On the left of a wafer loader's slide, an infrared head that looks for a faint echo under room lighting needs a post, 120 a year, in a clean room. From a datum on the deck, in the post's inboard face, the deck offers an M4 thread 14 mm outboard and 8.5 mm in front, a 3 mm dowel 14 mm outboard and 2.5 mm behind, and a wire slot from 0.5 mm inboard to 10.5 mm outboard that begins 3 mm in front and must stay open from 10 mm behind. Against the inboard face lie a guide strip, 6 mm wide and centred 8 mm in front, with M2.5 screws 17, 41 and 65 mm up, and a 10 mm wide riser on the datum, whose M3 screws at 22 and 61 mm must move 1 mm up and 2 mm down; the riser carries under 60 g with its lens 47.5 mm inboard, its head overhangs the post 75 mm up, and a hood's side stands 20.5 mm outboard.

This post must hold an optical head in place while its height is set. I mill foot and column from one piece of 6061, so no joint between them can shift the aim, and anodise it black against stray light.

The column is 16 mm wide, to back the strip and the riser side by side, and 8 mm thick. The head's weight gives only 0.6 × 47.5 = 28.5 N·mm. It ends at 73 mm, where the riser's head comes down at its lowest setting. Two upright slots, 3.4 x 6 mm, give the M3 screws their 3 mm of travel, and three M2.5 threads hold the strip.

The foot is 8 mm thick and bridges the front of the wire slot; it ends 6.5 mm behind the datum and leaves the wires their way. A 3.03 mm hole slips over the dowel and fixes the place. The screw's 4.5 mm hole, 11 mm away, still lets the post turn about 1.4° either way, which aiming the head takes up. Fillets of 1.8 mm ease the column's front and rear roots.

The model, in CadQuery:

```python
"""Sensor post left."""

import cadquery as cq

CLEAR = {2: 2.4, 2.5: 2.9, 3: 3.4, 4: 4.5}
FOOT_X, FOOT_Y, FOOT_T = (60.5, 84), (210, 230), 8
FOOT_SCREW_X, FOOT_SCREW_Y = 78.5, 215
FOOT_PIN_Y = 226
FOOT_PIN_SLIP = 3.03
COLUMN_X, COLUMN_Y, COLUMN_TOP, COLUMN_CHAMFER = (64.5, 72.5), (212, 228), 73, 1
COLUMN_ROOT_R = 1.8  # the cutter's radius at the column's front and rear root
STRIP_Y = (212.5, 218.5)
STRIP_MID, STRIP_SCREW_Z = sum(STRIP_Y) / 2, (17, 41, 65)
RISER_W = 10
RISER_SCREW_Z = (22, 61)
RISER_RANGE = (-2, 1)
RISER_SLOT_L, RISER_SLOT_Z = RISER_RANGE[1] - RISER_RANGE[0] + 3, [z + sum(RISER_RANGE) / 2 for z in RISER_SCREW_Z]
RISER_Y = STRIP_Y[1] + RISER_W / 2


def slab(x, y, z):
    """A box between the limits x, y and z."""
    return (
        cq.Workplane("XY")
        .box(x[1] - x[0], y[1] - y[0], z[1] - z[0], centered=False)
        .translate((x[0], y[0], z[0]))
    )


def less(limits, origin):
    return tuple(v - origin for v in limits)


def make_sensor_post_right():
    """Origin: on the deck, in the column's inner face, at the riser's middle."""
    x0, thick = COLUMN_X[0], COLUMN_X[1] - COLUMN_X[0]
    column_y = less(COLUMN_Y, RISER_Y)
    post = slab(less(FOOT_X, x0), less(FOOT_Y, RISER_Y), (0, FOOT_T))
    post = post.union(slab((0, thick), column_y, (0, COLUMN_TOP)))
    root = cq.selectors.BoxSelector(
        (-1, column_y[0] - 1, FOOT_T - 1), (thick + 1, column_y[1] + 1, FOOT_T + 1)
    )
    post = post.edges("|X").edges(root).fillet(COLUMN_ROOT_R)
    post = post.faces(">Z").edges(">X").chamfer(COLUMN_CHAMFER)

    foot_top = cq.Workplane("XY", origin=(FOOT_SCREW_X - x0, 0, FOOT_T))
    post = post.copyWorkplane(foot_top).center(0, FOOT_SCREW_Y - RISER_Y).hole(CLEAR[4], FOOT_T)
    # slip fit on the dowel
    post = post.copyWorkplane(foot_top).center(0, FOOT_PIN_Y - RISER_Y).hole(FOOT_PIN_SLIP, FOOT_T)

    strip_screws = (
        cq.Workplane("YZ")
        .pushPoints([(STRIP_MID - RISER_Y, z) for z in STRIP_SCREW_Z])
        .circle(2.5 / 2)
        .extrude(thick)
    )
    # slots that set the height
    riser_slots = (
        cq.Workplane("YZ")
        .pushPoints([(0, z) for z in RISER_SLOT_Z])
        .slot2D(RISER_SLOT_L, CLEAR[3], 90)
        .extrude(thick)
    )
    return post.cut(strip_screws).cut(riser_slots)


result = make_sensor_post_right().mirror("YZ")
```
